We need the gear that passes a tilt motor's drive to the worm of a camera head.

The motor's pinion has 28 teeth of module 1, 20° pressure angle. Its shaft is 30 mm from the worm shaft and gives 1.3 N m at 15 rpm, in both directions. Measured from the motor plate's face, the pinion's teeth lie from 6.5 to 11.5 mm.

The worm shaft is 8 mm across and ends 12 mm from the plate. It has a flat 3.3 mm from its axis over the last 11.5 mm. Two screw heads, 2.4 mm high, stand on the plate 14.8 mm from the shaft's axis. The housing wall is 12.9 mm from the plate.

The gear goes on last, from the open end, and must come off again. It runs a few minutes an hour with a little grease. Yearly need: 2,000.

Centres of 30 mm and a 28-tooth mate leave 32 teeth. The torque is 1.3 x 32/28 = 1.5 N m, or 93 N at the 16 mm pitch radius. On a 5 mm face that bends the teeth with about 93 / (5 x 0.36) = 52 MPa, which brass carries. C360 also turns and hobs quickly.

The hub faces the plate, so the teeth start 6.5 mm out and pass over the screw heads; with the hub outward and the teeth still in line with the pinion's, the hub would reach 17.5 mm out, and the housing wall stands at 12.9 mm. The whole gear is 11 mm long and keeps 0.5 mm off the plate.

An M4 set screw on the shaft's flat drives it and lets it come off. The hub is 16 mm across, which gives the screw 4 mm of thread over the 8.02 mm bore.

CAD program (build123d, mm):

```python
"""Transfer gear. z = 0 is the teeth's outer face, 11.5 mm from the motor plate; z runs toward the plate."""

import math
from build123d import *

EDGE = 0.3  # lead-in on turned corners
BACKLASH = 0.08  # taken off each tooth
DOWN = (Align.CENTER, Align.CENTER, Align.MAX)


def polar(r, angle):
    return r * math.cos(math.radians(angle)), r * math.sin(math.radians(angle))


def facing(at, way, x_dir=None):
    """A place on a face, with its z along the face's normal."""
    return Location(Plane(origin=at, z_dir=way, x_dir=x_dir))


def stepped(start, *steps, edge=EDGE, bore=False):
    """The (r, z) line of a turned face that rises from start through steps (diameter, end), with its outer corners chamfered."""
    side, line = -1 if bore else 1, []
    for k, (d, end) in enumerate(steps):
        r = d / 2
        proud = [not 0 <= n < len(steps) or side * (r - steps[n][0] / 2) > edge for n in (k - 1, k + 1)]
        line += [(r - side * edge, start), (r, start + edge)] if proud[0] else [(r, start)]
        line += [(r, end - edge), (r - side * edge, end)] if proud[1] else [(r, end)]
        start = end
    return line


MOTOR_SHAFT = 6
WORM_BEARING = (8, 22, 7)
MODULE = 1
HUB_L = 6
SMALL_BORE = MOTOR_SHAFT + 0.02
TRANSFER_TEETH = 32
TILT_PINION_TEETH = 28
TRANSFER_W = 5
TRANSFER_HUB = 16
TRANSFER_BORES = {TRANSFER_TEETH: WORM_BEARING[0] + 0.02, TILT_PINION_TEETH: SMALL_BORE}
TRANSFER_OUTSIDE = {teeth: stepped(0, (MODULE * (teeth + 2), TRANSFER_W), (TRANSFER_HUB, TRANSFER_W + HUB_L)) for teeth in TRANSFER_BORES}
TRANSFER_INSIDE = {teeth: stepped(0, (bore, TRANSFER_W + HUB_L), bore=True) for teeth, bore in TRANSFER_BORES.items()}
TRANSFER_SCREW = facing((0, TRANSFER_HUB / 2, TRANSFER_W + HUB_L / 2 - 0.2), (0, 1, 0))


def section(outside, inside=None):
    """The half section of a turned piece, to revolve about Z."""
    with BuildSketch(Plane.XZ) as half:
        Polygon(*outside, *reversed(inside or [(0, outside[0][1]), (0, outside[-1][1])]), align=None)
    return half.sketch


def toothed(module, teeth):
    """An involute gear's outline, 20 degrees, with a tooth on +X; it stands a little past the blank's tips."""
    pitch = module * teeth / 2
    base, root, tip = pitch * math.cos(math.radians(20)), pitch - 1.25 * module, pitch + 1.05 * module
    involute = lambda r: math.sqrt(r * r / base**2 - 1) - math.acos(base / r)
    half = lambda r: math.degrees(math.pi / 2 / teeth - BACKLASH / 2 / pitch + involute(pitch) - involute(max(r, base)))
    low = max(root, base)
    flank = [low, (2 * low + tip) / 3, tip]
    with BuildSketch() as outline:
        with BuildLine():
            for k in range(teeth):
                at = 360 * k / teeth
                for side in (-1, 1):
                    ThreePointArc(*[polar(r, at + side * half(r)) for r in flank])
                    if low > root:
                        Line(polar(root, at + side * half(low)), polar(low, at + side * half(low)))
                Line(polar(tip, at - half(tip)), polar(tip, at + half(tip)))
                Line(polar(root, at + half(low)), polar(root, at + 360 / teeth - half(low)))
        make_face()
    return outline.sketch


def tooth_gaps(module, teeth, z):
    """What the hob takes out of a blank."""
    outline = toothed(module, teeth)
    with BuildSketch(Plane.XY.offset(z)) as gaps:
        Circle(module * (teeth / 2 + 2))
        add(outline, mode=Mode.SUBTRACT)
    return gaps.sketch


teeth = TRANSFER_TEETH

with BuildPart() as gear:
    revolve(section(TRANSFER_OUTSIDE[teeth], TRANSFER_INSIDE[teeth]), axis=Axis.Z)
    extrude(tooth_gaps(MODULE, teeth, 0), amount=TRANSFER_W, mode=Mode.SUBTRACT)
    with Locations(TRANSFER_SCREW):
        Cylinder(2, TRANSFER_HUB / 2, align=DOWN, mode=Mode.SUBTRACT)

result = gear.part
```
